Design the cross beam that joins a trolley's two front castors and rocks 2 degrees each way about a fore-and-aft pivot. Take the pivot's centre as datum.

The pivot boss is a 25 mm steel bar, 127 long, welded through the beam's middle. Castor brackets, notched to suit the beam, are welded on at 171 to each side. Each castor swivels about that point, and its wheel trails 38 from it. A lifting plate is welded under each end, starting 232 out. It works a 30 mm spring centred 277 out, which the beam must not touch.

Room is limited: frame tubes leave 70 mm fore and aft, and a camera stands 20 mm below the pivot. Each castor pushes up with 900 N when the payload stands over the beam. Floors are mopped, so water must stay out of any hollow. One per trolley, 300 a year.

A closed tube resists both the bending and the twist of trailing castors, and needs only a saw and one bore. I choose S235 tube 40 x 30 x 2, laid flat. Its 30 mm height just takes the 25 mm boss and keeps the underside 15 below the pivot, 5 mm above the camera. Its 40 mm width leaves 15 mm to each frame tube.

The worst section is at the boss. The 25.2 mm bore takes nearly all of both side walls, so I count only the top and bottom. The lever is longest when the wheels have swung outward, 171 + 38 = 209: 900 x 209 = 188 N m gives about 95 MPa, two fifths of yield. The welded boss comes on top of that.

The length is 508 mm. Each end stands 254 out, which gives the lifting plate 22 mm of tube to weld to. A plug with a 3 mm head closes the end against water and still stays 5 mm from the spring.

CAD program (CadQuery, mm):

```python
"""Castor beam."""

import cadquery as cq

BEAM = (40, 30)
BEAM_WALL = 2
BEAM_R = 4
BEAM_LONG = 508
ROCK_BOSS = 25


def bar(size, r):
    return cq.Workplane("YZ").rect(*size).extrude(BEAM_LONG / 2, both=True).edges("|X").fillet(r)


beam = bar(BEAM, BEAM_R).cut(
    bar((BEAM[0] - 2 * BEAM_WALL, BEAM[1] - 2 * BEAM_WALL), BEAM_R - BEAM_WALL)
)
bore = cq.Workplane("XZ").circle((ROCK_BOSS + 0.2) / 2).extrude(BEAM[0], both=True)

result = beam.cut(bore)
```
